This cover closes the rear and middle of a mobile robot's top, lets heat out and gives access to the electronics. From the robot's centre, y forward, it lies on a plastic shell whose top is 646 × 1,118 mm with 67 mm corners, narrowed to x = ±313 over y = ±276, all measured before a 14 mm rounding that takes up to 8.6 mm of flat from the edge; the shell is open beneath the covers over 530 × 1,030 mm; a second cover begins at y = 310.3, beyond a 0.6 mm seam; M4 screws hold it at x = ±277, y = −530 and 0. Payload rails cross above it and are bolted with M6 through it to 20 mm steel bosses at x = ±162, y = −450, −270, −90, 90 and 270, each passing 250 N; a 250 × 160 mm lid centred at y = −270 takes M4 screws at ±116 and ±71 mm from its centre; gutters below catch drips only between x = 204 and 270 on each side, and 200 covers are needed a year.

The payload does not bend this sheet. It is squeezed between rail and boss, where the payload adds only about 1 MPa to the screws' clamping, so 2 mm 5052 is enough and the cover can stay flat. It is laser-cut and powder-coated.

The edge keeps 9 mm inside the shell's top and follows its side recesses, 7.6 mm from their slanting ends. Toward the second cover it stops 0.3 mm short of the seam's middle.

All slots lie between x = 212 and 262, so whatever falls through lands in a gutter. They are 8 mm wide, and the long pair at the rear widens to 14 mm toward its rear ends.

The rail bolts get 8 mm holes for M6. They let the cover settle on its own screws, while the bosses place the rails.

Under the lid is a 210 × 120 mm opening, which leaves a 20 mm border for it to rest on. Four pressed-in M4 nuts sit in that border, so the lid opens from above with nothing loose beneath.

The part in FreeCAD (millimetres):

```python
"""Top cover."""

import math
import FreeCAD as App
import Part
from FreeCAD import Vector


def corners(x, y):
    return [(-x, -y), (x, -y), (-x, y), (x, y)]


CLEAR = {3: 3.4, 4: 4.5, 5: 5.5, 6: 6.6, 8: 9, 12: 13}
CLINCH = {4: 5.4, 5: 6.4}
STRAP_Y = (-530, 0, 530)
STRAP_SCREW = 277
SHELL_W = 756
RIM_Z, CREASE_Z, SHELL_TOP = 333, 433, 533
TOP_W, TOP_L, TOP_R = 646, 1118, 67
DRAFT = 2.5  # the shell's sides lean in by this up to their crease, to leave its forming tool
LEAN = math.tan(math.radians(DRAFT))
CREASE_IN = (CREASE_Z - RIM_Z) * LEAN
SHOULDER = ((SHELL_W - TOP_W) / 2 - CREASE_IN) / (SHELL_TOP - CREASE_Z)
SCOOP_DEPTH, SCOOP_LOW, SCOOP_HIGH, SCOOP_FLANK = 10, 183, 276, 1.6  # side recess: half lengths at the crease and at the top
COVER_T = 2
COVER_IN = 9
COVER_SCREWS = [(s * STRAP_SCREW, y) for s in (-1, 1) for y in STRAP_Y]
VENT_X, VENT_OUT, VENT_W = 219, 258, 8
VENT_ROWS, VENT_LONG, VENT_MID = (235, 265, 295, 325), (343, 484), (128, 145)
VENT_TIP, VENT_TIP_W = 425, 14  # the slots set by VENT_LONG widen from here to their outer ends
SEAM_Y, SEAM = 310, 0.6
LID, LID_Y, LID_LAP = (250, 160), -270, 20
LID_SCREWS = corners(LID[0] / 2 - 9, LID[1] / 2 - 9)
RAIL_X = 162
RAIL_SCREWS = (-450, -270, -90, 90, 270, 450)


def rounded(width, length, radius, x=0, y=0):
    """A plate with round corners, centred on x, y."""
    box = Part.makeBox(width, length, COVER_T, Vector(x - width / 2, y - length / 2, 0))
    return box.makeFillet(radius, [e for e in box.Edges if e.BoundBox.ZLength > COVER_T / 2])


def hole(diameter, x, y):
    return Part.makeCylinder(diameter / 2, COVER_T, Vector(x, y, 0))


def slotted(line, width):
    """A slot with round ends along a line of points."""
    r = width / 2
    points = [Vector(x, y, 0) for x, y in line]
    path = points + points[-2:0:-1]  # out and back, with the outline on its right
    turns = []
    for a, b, c in zip(path[-1:] + path[:-1], path, path[1:] + path[:1]):
        u, v = (b - a).normalize(), (c - b).normalize()
        m, n = Vector(u.y, -u.x, 0), Vector(v.y, -v.x, 0)
        if u.cross(v).z < -1e-9:  # inside of a bend
            turns.append([b + (m + n) * (r / (1 + u.dot(v)))])
        else:
            turns.append([b + m * r, b + (u - v).normalize() * r, b + n * r])
    edges = []
    for turn, following in zip(turns, turns[1:] + turns[:1]):
        if len(turn) == 3:
            edges.append(Part.Arc(*turn).toShape())
        edges.append(Part.LineSegment(turn[-1], following[0]).toShape())
    return Part.Face(Part.Wire(edges)).extrude(Vector(0, 0, COVER_T))


def scoop_floor(z):
    return SHELL_W / 2 - CREASE_IN - SCOOP_DEPTH - SHOULDER * (z - CREASE_Z)


def scoop_half(z):
    return SCOOP_LOW + (SCOOP_HIGH - SCOOP_LOW) * (z - CREASE_Z) / (SHELL_TOP - CREASE_Z)


def scoop_plan(z, reach=40):
    x, y = scoop_floor(z), scoop_half(z)
    return [(x, -y), (x + reach, -y - SCOOP_FLANK * reach), (x + reach, y + SCOOP_FLANK * reach), (x, y)]


def vent_lines():
    """Middle lines of the top's vent slots."""
    lines = []
    for s in (-1, 1):
        lines.append([(s * VENT_OUT, -VENT_MID[1]), (s * VENT_X, -VENT_MID[0]), (s * VENT_X, VENT_MID[0]), (s * VENT_OUT, VENT_MID[1])])
        lines.append([(s * (VENT_X + 17), 0), (s * VENT_OUT, 0)])
        for t in (-1, 1):
            lines.append([(s * VENT_X, t * y) for y in VENT_LONG])
            lines += [[(s * x, t * y), (s * (x + 12), t * y)] for y in VENT_ROWS for x in (VENT_X - 3, VENT_OUT - 12)]
    return lines


RAIL_BOLTS = [(s * RAIL_X, y) for s in (-1, 1) for y in RAIL_SCREWS]


def top_panel(start, end):
    """The part of the top's outline, with its slots and holes, between two places along the robot."""
    panel = rounded(TOP_W - 2 * COVER_IN, TOP_L - 2 * COVER_IN, TOP_R - COVER_IN)
    cuts = []
    for s in (-1, 1):
        points = [Vector(s * (x - COVER_IN), s * y, 0) for x, y in scoop_plan(SHELL_TOP)]
        cuts.append(Part.Face(Part.makePolygon(points + points[:1])).extrude(Vector(0, 0, COVER_T)))
    for line in vent_lines():
        cuts.append(slotted(line, VENT_W))
    for x, y in corners(VENT_X + (VENT_TIP_W - VENT_W) / 2 - 1, (VENT_TIP + VENT_LONG[1] + VENT_W) / 2):
        cuts.append(rounded(VENT_TIP_W, VENT_LONG[1] + VENT_W - VENT_TIP, 3, x, y))
    for d, points in ((8, RAIL_BOLTS), (CLEAR[4], COVER_SCREWS)):
        cuts += [hole(d, x, y) for x, y in points]
    return panel.cut(cuts).common(Part.makeBox(TOP_W, end - start, COVER_T, Vector(-TOP_W / 2, start, 0)))


cover = top_panel(-TOP_L / 2, SEAM_Y - SEAM / 2)
lid_cuts = [rounded(LID[0] - 2 * LID_LAP, LID[1] - 2 * LID_LAP, 10, 0, LID_Y)]
lid_cuts += [hole(CLINCH[4], x, LID_Y + y) for x, y in LID_SCREWS]
cover = cover.cut(lid_cuts).removeSplitter()

result = cover
Part.show(result)
```
